Outer body and rotor bowl of a benchtop centrifuge. Datums: rotor axis (x right, y back) and bench (z up), in mm.
- Rotor 229 across, z 71 to 152, 8 clear at the sides. Its tubes can spill 0.12 L; electronics lie below.
- Motor 57 across rises through the floor; a rubber boot plugs a 69 bore.
- Guard ring outside the bowl: inner radius 129, z 62 to 151.
- Tray posts: (±60, ±105), z 50.
- Hinge arms: M4 studs at x ±50 and ±64, y 136; seat z 155.
- Lid lock below the deck: two 7.1 standoffs, 15 either side of the -44 degree line, 144 along it; pulls up 125 N. Its 1 mm plate lies flush in the deck.
- Lid: seam gap 1.5, underside z 159. Its striker, 17 x 2, drops through the deck 145.5 along the lock's line; its spring's 2.3 leg stands in the deck at (0, 140.6), down to z 147.9.
- Control panel 109 x 72 at (0, -165, 105), leaning back 25 degrees; two hooks catch 9 behind its face.
- Mains inlet 52 x 31 at (0, 152, 38.5).
- Electronics need a warm-air outlet.
- Wiped with ethanol; EN 61010-1.
- Moulder's slides: x, y, z only.
- 4,000 yearly.

Spills must not reach the electronics, so skin, deck and bowl are one injection moulding in PC-ABS V0. The only joint in the bowl is round the motor, inside a collar 6 mm high. A spill of 0.12 L over some 39,000 mm² of floor stands 3 mm deep.

If the striker's slot, 5 x 20.5, lay flush in the deck, a spill would run through it to the lock's switches and wiring. So a rim 1 thick stands round it, 1.5 above the deck; the shut lid is 3 above the deck, which leaves 1.5. The slot ends only 1.7 from the edge of the lock plate's recess, too near for a closed hole in the plate, so the rim runs into the deck there. The lock plate's designer is asked for an open notch in place of the plate's slot: 7.5 wide, centred on the slot, from 134.7 along the lock's line out through the plate's edge.

At the back the deck runs out over the wall, and from a flush edge a spill would run down over the vents and the mains inlet. A lip 2 thick and 1.5 high closes that edge from side wall to side wall, so that a spill there drains into the bowl.

Walls are 2.8 mm. The bowl's radius is 122.8 at its foot, 8 from the rotor, and its outside stays 2.2 inside the guard ring.

At the lock's bosses the deck is 4.2 thick. Each boss bears on about 76 mm², so 125 / 2 / 76 = 0.8 MPa; the deck's bending is still to be tested. Below the hinge arms, and round the lock's bosses, which carry the pull, it is thickened to 3.2 from below, because the 1 mm recesses for arms and lock plate would leave only 1.8. The lock's pad ends at z 151.8, 0.8 above the guard ring.

The flanks have 1.5 degrees of draft and the bowl widens upward, so the tool opens along z. Slides along x and y form the sunken flank patterns, the panel's opening and sixteen vents, which sit high in the back wall where warm air gathers. The panel leans 25 degrees, so the lower edge of its 2 mm seat undercuts the y slide by 0.9, and that of the opening behind it by 0.8; both are still to be settled with the moulder.

The part in build123d (millimetres):

```python
"""Housing."""

from functools import cache
from math import radians, tan
from build123d import *

SHEET = 2
SKIN = [((0, -195), (0, -194, 40), 1, (0, -189.5, 53), (-189.5, 53)),
        ((63, -188), (53, -189, 47), 1.2, (48, -184.5, 57.5), (-187.5, 58.5)),
        ((109, -164), (83, -178, 74), 1.5, (73, -175, 77.5), (-180.5, 79)),
        ((138, -130.5), (97, -163, 121), 3, (86.5, -160.5, 121.5), (-163.5, 123)),
        ((148.5, -93), (104, -135, 164), 5, (93.5, -133, 162.5), (-137, 166.5)),
        ((151.5, -48), (106.5, -80, 193.5), 8, (97, -79, 191), (-80, 195.5)),
        ((151.5, 6), (103.5, -5, 205), 10, (94.5, -5, 202), (-5, 206)),
        ((146, 69), (96, 62, 211), 11, (86, 60, 207), (60, 210)),
        ((128, 128), (84, 110, 213.5), 11, (73, 100, 208), (100, 210.5)),
        ((78, 155), (53, 132, 214.5), 11, (46, 114.5, 208.5), (114.5, 210)),
        ((0, 159), (0, 137, 215), 11, (0, 118, 209.5), (118, 209.5))]
RIM_Z = 22
WALL = 2.8
FLANK_DRAFT = 1.5
SEAM_FRONT, SEAM_CREST, SEAM_GAP = (-200, 183), 163, 1.5
SEAM_SIDE = [(-77, 133), (-48, 152), (5, 172.5), (66, 182), (125, 184), (200, 184)]  # y, z
DECK_Z, DECK_STEP = 156, 4
WELL = [(0, -136), (50, -135), (95, -129), (124, -102), (136, -55), (135, 0), (128, 62), (119, 105), (108, 137), (90, 180), (0, 200)]
BOWL_R, BOWL_Z, BOWL_FILLET, COLLAR_R, COLLAR_H = 124, 61, 12, 37, 6
POST_Z, POSTS = 50, [(x, y) for x in (-60, 60) for y in (-105, 105)]
VENT_X, VENT_Z, VENT_L, VENT_W, VENT_PITCH, VENTS = 62, 122, 50, 3.2, 7, 8  # in the back wall
FIELD_TOP = [(-120, 18), (-110, 68), (-91, 105), (-65, 130), (-27, 152), (28, 167), (83, 171), (122, 170)]
FIELD_FOOT = [(-88, 18), (-68, 54), (-43, 74), (-4, 92), (45, 102), (122, 105)]
FIELD_DEPTH, DASH_DEPTH, DASH_W = 0.6, 1.2, 3
DASHES = [(84, 156, 89, 157), (47, 154, 76, 157), (32, 162, 51, 165), (57, 144, 69, 146), (63, 133, 82, 135), (71, 123, 75, 124),
          (25, 150, 30, 152), (5, 156, 12, 158), (18, 138, 38, 143), (-5, 143, 18, 150), (22, 127, 50, 132), (50, 120, 60, 122),
          (1, 110, 26, 118), (0, 121, 10, 125), (-29, 119, -1, 133), (-30, 131, -16, 138), (-50, 132, -20, 148), (-12, 116, -9, 118),
          (-11, 105, -8, 107), (-29, 107, -24, 111), (-62, 110, -42, 125), (-43, 86, -26, 98), (-54, 101, -42, 112), (-55, 88, -40, 100),
          (-75, 112, -66, 121), (-64, 92, -60, 97), (-77, 94, -72, 100), (-91, 90, -82, 104), (-67, 63, -58, 74), (-74, 67, -69, 75),
          (-82, 69, -74, 82), (-94, 68, -87, 79), (-97, 80, -95, 84), (-90, 44, -83, 56), (-93, 52, -91, 57), (-101, 51, -97, 59),
          (-104, 65, -102, 68), (-106, 37, -105, 41)]
PANEL_LEAN, RECESS_BEVEL = 25, 23
PANEL = Location((0, -165, 105), (90 - PANEL_LEAN, 0, 0))
SHIELD = [(0, -28.5), (20, -26.5), (37.5, -19), (48, -4), (53, 17), (54.5, 43.5)]
PANEL_BACK = 2
OPENING_X = 47.5
HOOK_Y = 9
HOOK_DEPTH = 9
HINGE_Y = 136
ARM_X, ARM_W, ARM_Z, ARM_PAD_Z, ARM_HOLES = 75, 21, DECK_Z - 1, DECK_Z - 4.2, (9, 23)
ARM_STUDS = [Pos(s * (ARM_X - SHEET - x), HINGE_Y) for s in (1, -1) for x in ARM_HOLES]
ARM_SEATS = [(s * (ARM_X - 15.5), HINGE_Y) for s in (1, -1)]
COIL_WIRE = 2.3
COIL_R = 5.7
COIL_SAG = 1.1
LEG_Y, LEG_PLAY = HINGE_Y - COIL_SAG + COIL_R, 0.2
LOCK_ANGLE, LOCK_R, LOCK_SCREWS = -44, 144.5, [(-15, 144), (15, 144)]
LOCK_PLAN = Rot(0, 0, LOCK_ANGLE + 90)
STRIKER_R = 145.5
STRIKER_W = 17
LOCK_BOSS_Z = DECK_Z - 5.2
SPILL_H = 1.5  # height of the slot's rim and the back lip above the deck
STANDOFF_D = 7.1
INLET_Y = 152
INLET_Z = 38.5


def half_loop(points):
    """A curve from the front to the back of the middle plane, square to it at both ends."""
    ends = [Vector(1.05 * points[1].X, 0), Vector(-1.05 * points[-2].X, 0)]
    return Edge.make_spline(points, ends, parameters=list(range(len(points))), scale=False)


def headings(points):
    return [Vector(1, 0), *((b - a).normalized() + (c - b).normalized() for a, b, c in zip(points, points[1:], points[2:])), Vector(-1, 0)]


def plan(half, z, inset=0):
    """A symmetric level outline, set in from its points."""
    points = [Vector(x, y, z) for x, y in half]
    curve = half_loop([p + Vector(0, 0, inset).cross(way.normalized()) for p, way in zip(points, headings(points))])
    return Face(Wire([curve, curve.mirror(Plane.YZ)]))


def between(*faces):
    return Solid.make_loft([f.outer_wire() for f in faces], ruled=True)


@cache
def skin(inset=0):
    """Housing and lid as one solid: flanks, bevel and band, set in from the outside."""
    def flank(rim, ridge, fullness, t):
        foot = Vector(*rim, RIM_Z)
        rise = Vector(ridge) - foot
        lean = min(tan(radians(FLANK_DRAFT)) * rise.Z / Vector(rise.X, rise.Y).length, 1)
        share = lean * t + (1 - lean) * t ** fullness
        return foot + Vector(rise.X * share, rise.Y * share, rise.Z * t)

    loops = [[flank(*row[:3], k / 12) for row in SKIN] for k in range(13)]
    loops += [[Vector(row[3]) for row in SKIN], [Vector(0, *row[4]) for row in SKIN]]
    crown = loops[-1]
    band = [Vector(1, 0).cross(b - a).normalized() for a, b in zip([crown[0], *crown], [*crown[1:], crown[-1]])]
    curves = []
    for k, loop in enumerate(loops[:-1]):
        moved = []
        for j, (p, way) in enumerate(zip(loop, headings(loop))):
            a, b = (band[j] if i == len(loops) - 2 else way.cross(loops[i + 1][j] - loops[i][j]).normalized() for i in (max(k - 1, 0), k))
            p = p - (a + b) * (inset / (1 + a.dot(b)))
            moved.append(p if k else Vector(p.X, p.Y, RIM_Z - inset / 2))
        curves.append(half_loop(moved))
    spine = [p - n * inset for p, n in zip(crown, band)]
    spine[:2], spine[-2:] = [moved[0], Vector(0, *tuple(crown[1] + moved[1] - loop[1])[1:])], [Vector(0, *tuple(crown[-2] + moved[-2] - loop[-2])[1:]), moved[-1]]
    middle = Edge.make_spline(spine, [(spine[1] - spine[0]) * 0.1, (spine[-1] - spine[-2]) * 0.1], parameters=list(range(len(spine))), scale=False)
    right = [Shell.make_loft([Wire([c]) for c in group]).face() for group in (curves[:-1], curves[-2:])]
    top = Shell.make_loft([Wire([c]) for c in (curves[-1], middle, curves[-1].mirror(Plane.YZ))]).face()
    bottom = Face(Wire([curves[0], curves[0].mirror(Plane.YZ)]))
    return Solid(Shell([bottom, top, *right, *(f.mirror(Plane.YZ) for f in right)]))


def under_seam(lift):
    """All that lies below the lid's seam."""
    with BuildPart() as below:
        with BuildSketch(Plane.YZ) as side:
            with BuildLine():
                Spline(SEAM_SIDE)
                Polyline(SEAM_SIDE[-1], (200, 0), (-200, 0), SEAM_FRONT, SEAM_SIDE[0])
            make_face()
            fillet(side.vertices().sort_by_distance((*SEAM_SIDE[0], 0))[0], 12)
        extrude(amount=200, both=True)
        with Locations(Location((0, -163, SEAM_CREST - 800), (90, 0, 0))):  # the seam arches across the band
            Cylinder(800, 60)
    return Pos(0, 0, lift) * below.part


def shield(grow=0, z=0):
    """The control panel's outline, grown all round."""
    (_, low), (wide, high) = SHIELD[0], SHIELD[-1]
    half = [(x * (1 + grow / wide), y + grow * (2 * y - low - high) / (high - low)) for x, y in SHIELD]
    with BuildSketch() as outline:
        with BuildLine():
            side = Spline([(-x, y) for x, y in half[:0:-1]] + half)
            Line(side @ 0, side @ 1)
        make_face()
        fillet(outline.vertices(), 5 + 0.75 * grow)
    return Pos(0, 0, z) * outline.face()


def turned(*profile):
    """A solid of revolution from (r, z) corners."""
    with BuildPart() as part:
        with BuildSketch(Plane.XZ):
            Polygon(*profile, align=None)
        revolve()
    return part.part


def peg(d, low, high, draft=0.6):
    """A drafted boss or core pin: d across at low, widening toward high."""
    return turned((0, low), (d / 2, low), (d / 2 + abs(high - low) * tan(radians(draft)), high), (0, high))


def contour(*corners):
    """A flat outline from corners (x, y) or (x, y, radius)."""
    with BuildSketch() as outline:
        Polygon(*[c[:2] for c in corners], align=None)
        for x, y, radius in (c for c in corners if len(c) == 3):
            fillet(outline.vertices().sort_by_distance((x, y, 0))[0], radius)
    return outline.sketch


def bowl(grow=0):
    with BuildPart() as room:
        with BuildSketch(Plane.XZ):
            lip = [(BOWL_R + grow, DECK_Z + 1)] if grow else [(BOWL_R, DECK_Z - 2), (BOWL_R + 3, DECK_Z + 1)]
            add(contour((0, BOWL_Z - grow), (BOWL_R + grow - 1.2, BOWL_Z - grow, BOWL_FILLET + grow), *lip, (0, DECK_Z + 1)))
        revolve()
    return room.part


@cache
def housing_body(inset=0):
    """The housing as a solid, set in from the outside: skin, deck, bowl and the panel's recess."""
    deck, sunk = DECK_Z - inset, 1.35 * inset
    with BuildPart() as body:
        add(skin(inset) & under_seam(-SEAM_GAP / 2 - inset))
        add(skin(inset + DECK_STEP) & Solid.make_box(400, 135, 40, Plane((-200, -135, deck - 40))))
        add(between(plan(WELL, deck, -inset), plan(WELL, deck + 40, -inset - 2)), mode=Mode.SUBTRACT)
        add(bowl(inset), mode=Mode.SUBTRACT)
        edge = 0.4 * inset - 0.2
        add(PANEL * between(shield(edge, -sunk), shield(edge + 7.5 / tan(radians(RECESS_BEVEL)), 7.5 - sunk)), mode=Mode.SUBTRACT)
    return body.part


def flank_field():
    with BuildSketch() as field:
        with BuildLine():
            Spline(FIELD_TOP)
            Spline(FIELD_FOOT)
            Line(FIELD_TOP[0], FIELD_FOOT[0])
            Line(FIELD_TOP[-1], FIELD_FOOT[-1])
        make_face()
    return field.sketch


def flank_cuts(sketch, depth):
    """What a sketch on the side view takes out of both flanks."""
    right = Part() + [Solid.extrude(Plane.YZ.offset(100) * f, (60, 0, 0)) for f in sketch.faces()] - skin(depth)
    return [*right.solids(), *(s.mirror(Plane.YZ) for s in right.solids())]


def kidney(radius, sweep_angle, width):
    """A curved pad that follows the bowl's rim, about the -y axis."""
    with BuildSketch() as pad:
        SlotArc(Edge.make_circle(radius, start_angle=270 - sweep_angle / 2, end_angle=270 + sweep_angle / 2), width)
    return pad.sketch


def striker_slot():
    with BuildSketch() as slot:
        with Locations((-0.6, -STRIKER_R - 0.75)):
            RectangleRounded(5, STRIKER_W + 3.5, 0.5)
    return slot.sketch


def panel_opening(play=0):
    with BuildSketch() as opening:
        add(shield(-2 - play))
        Rectangle(2 * (OPENING_X - 3 * play), 100, mode=Mode.INTERSECT)
    return opening.sketch


def inlet_notch():
    with BuildPart() as notch:
        with BuildSketch(Plane.XZ.offset(-INLET_Y)):
            add(contour((-30.5, 0), (30.5, 0), (27, INLET_Z + 17, 3), (-27, INLET_Z + 17, 3)))
        extrude(amount=-40)
    return notch.part


under = DECK_Z - WALL
with BuildSketch() as dashes:
    for y0, z0, y1, z1 in DASHES:
        SlotCenterPoint(((y0 + y1) / 2, (z0 + z1) / 2), (y1, z1), DASH_W)
cheek = between(*(Plane.XZ.offset(-y) * contour((OPENING_X + thin, -3), (OPENING_X + thin, -deep), (OPENING_X + 2.4 - thin, -deep), (OPENING_X + 2.4 - thin, -3)).face()
                  for y, deep, thin in ((HOOK_Y - 5, HOOK_DEPTH, 0.4), (HOOK_Y + 5, HOOK_DEPTH, 0.3), (HOOK_Y + 20, 3.5, 0.15))))
rim = [row[0] for row in SKIN]
with BuildPart() as lip:  # keeps a spill from running off the deck's open back
    add(between(plan(rim, ARM_Z, 4.5), plan(rim, DECK_Z + SPILL_H, 4.6)) & Solid.make_box(220, 60, 20, Plane((-110, 110, DECK_Z - 10))))
    add(between(plan(rim, ARM_Z - 1, 6.6), plan(rim, DECK_Z + 2, 6.5)), mode=Mode.SUBTRACT)
with BuildPart() as lock_pad:  # the deck is thicker under the lock plate
    with BuildSketch(Plane.XY.offset(ARM_PAD_Z)):
        add(LOCK_PLAN * kidney(LOCK_R + 2, 12, 36))
    extrude(amount=under + 1 - ARM_PAD_Z)
with BuildPart() as housing:
    add(housing_body())
    add(housing_body(WALL) - lock_pad.part, mode=Mode.SUBTRACT)
    add(lip.part)
    # Collar for the boot, screw bosses, socket for the lid spring and cheeks for the panel's hooks
    socket = Pos(0, LEG_Y - LEG_PLAY)
    add([peg(2 * COLLAR_R, BOWL_Z + COLLAR_H, BOWL_Z - 1), socket * peg(7.5, DECK_Z - 11, under + 1),
         *(Pos(p) * peg(7.2, POST_Z, BOWL_Z + 9) - bowl(WALL / 2) for p in POSTS),
         *(LOCK_PLAN * Pos(t, -r) * peg(12.5, LOCK_BOSS_Z, under + 1) for t, r in LOCK_SCREWS), PANEL * cheek, PANEL * cheek.mirror(Plane.YZ)])
    with BuildSketch(Plane.XY.offset(under)), Locations(ARM_SEATS):  # the deck is thicker under the hinge arms
        RectangleRounded(40, ARM_W + 3, 4)
    extrude(amount=ARM_PAD_Z - under)
    add([peg(2 * COLLAR_R - 5, BOWL_Z + COLLAR_H, BOWL_Z - 5), socket * peg(COIL_WIRE + 2 * LEG_PLAY, DECK_Z - 8.5, DECK_Z),
         *(Pos(p) * peg(2.6, POST_Z + 11.2, POST_Z) for p in POSTS), *(p * peg(4.5, under - 5, DECK_Z) for p in ARM_STUDS)], mode=Mode.SUBTRACT)
    # Rebate and opening for the panel
    with BuildSketch(PANEL * Pos(0, 0, -PANEL_BACK)):
        add(shield(0.5))
    extrude(amount=PANEL_BACK + 1, mode=Mode.SUBTRACT)
    with BuildSketch(PANEL):
        add(panel_opening())
    extrude(amount=-6, mode=Mode.SUBTRACT)
    # Seats of the lock plate and the hinge arms
    with BuildSketch(Plane.XY.offset(ARM_Z)):
        add(LOCK_PLAN * kidney(LOCK_R, 12, 27.4))
        with Locations(ARM_SEATS):
            RectangleRounded(36, ARM_W + 0.5, 2)
    extrude(amount=1, mode=Mode.SUBTRACT)
    # Rim round the striker's slot; its outer end runs into the deck past the lock plate's seat
    with BuildSketch(LOCK_PLAN * Pos(0, 0, under)), Locations((-0.6, -STRIKER_R - 1.25)):
        Rectangle(7, STRIKER_W + 6.5)
    extrude(amount=DECK_Z + SPILL_H - under, taper=0.6)
    with BuildSketch(LOCK_PLAN * Pos(0, 0, DECK_Z + SPILL_H)):
        add(striker_slot())
        with Locations([(t, -r) for t, r in LOCK_SCREWS]):
            Circle(STANDOFF_D / 2 + 0.25)
    extrude(amount=LOCK_BOSS_Z - DECK_Z - SPILL_H, taper=-0.6, mode=Mode.SUBTRACT)
    add(inlet_notch(), mode=Mode.SUBTRACT)
    # Air comes in through the tray, and leaves by these slots high in the back wall
    with BuildSketch(Plane.XZ.offset(-SKIN[-1][0][1])), Locations((-VENT_X, VENT_Z), (VENT_X, VENT_Z)), GridLocations(VENT_PITCH, 0, VENTS, 1):
        SlotOverall(VENT_L, VENT_W, rotation=90)
    extrude(amount=20, taper=1, mode=Mode.SUBTRACT)
    add(flank_cuts(flank_field(), FIELD_DEPTH), mode=Mode.SUBTRACT)
    add(flank_cuts(dashes.sketch, DASH_DEPTH), mode=Mode.SUBTRACT)

result = housing.part
```
